80,000 links a year are needed for the toggles that close and open the contacts of a transfer switch. Two links work side by side in each toggle, between its knee and the contact carrier.
- At the knee, turn freely on a 3 mm pin.
- 11 from the knee, hold a 3 m6 × 16 wrist pin. It turns in the carrier's ears and has no head or groove, so the links must keep it in place.
- Measured from the toggle's middle, the ears and cranks end at 6.2 and the frame's cheek begins at 8.2. The link runs between them.
- Closed, the pair pushes the carrier with 78 N.
- With a welded contact and 4.5 N m on the handle, the knee is pushed with up to 360 N while link and crank stand 39° out of line. Each link then pulls with 180/sin 39° = 290 N.
- Indoors, 6,000 cycles without regreasing.

Two holes, one free and one tight, do the work here. The knee eye is 3.1, so the link swings on its pin. The other hole is reamed to 2.98 and grips the wrist pin by about 0.02. The two links and the pin thus become one piece that needs no clip, and the pin turns in the carrier's ears instead.

The link is stamped from 1.5 mm C45 and blackened, which suits a flat part at 80,000 a year. In the 2.0 between ear and cheek, 0.5 is left for running clearance.

The ends have radii of 3.5 at the knee and 3.2 at the wrist pin, joined by straight flanks. The wall is thinnest round the wrist pin, at 1.71. There the welded-contact load gives 290/(2 × 1.71 × 1.5) = 57 MPa. In normal service each link carries only 39 N.

CAD program (OpenSCAD, mm):

```openscad
// Toggle link.

$fn = 96;

SHEET = 1.5;  // steel of the snap mechanisms
PIN_D = 3;  // knee pin and wrist pin
PIN_SEAT = 2.98;  // reamed hole that grips the wrist pin
LINK_L = 11;
LINK_EYE = PIN_D + 0.1;
LINK_ENDS = [3.5, 3.2];

module bore(x, diameter, start, end) {
    translate([x, 0, start])
        cylinder(d = diameter, h = end - start);
}

// A hub at the origin and a round end on +X, with straight flanks.
module arm_outline(length, hub_r, end_r) {
    hull() {
        circle(hub_r);
        translate([length, 0])
            circle(end_r);
    }
}

difference() {
    linear_extrude(SHEET, center = true)
        arm_outline(LINK_L, LINK_ENDS[0], LINK_ENDS[1]);
    bore(0, LINK_EYE, -SHEET, SHEET);
    bore(LINK_L, PIN_SEAT, -SHEET, SHEET);
}
```
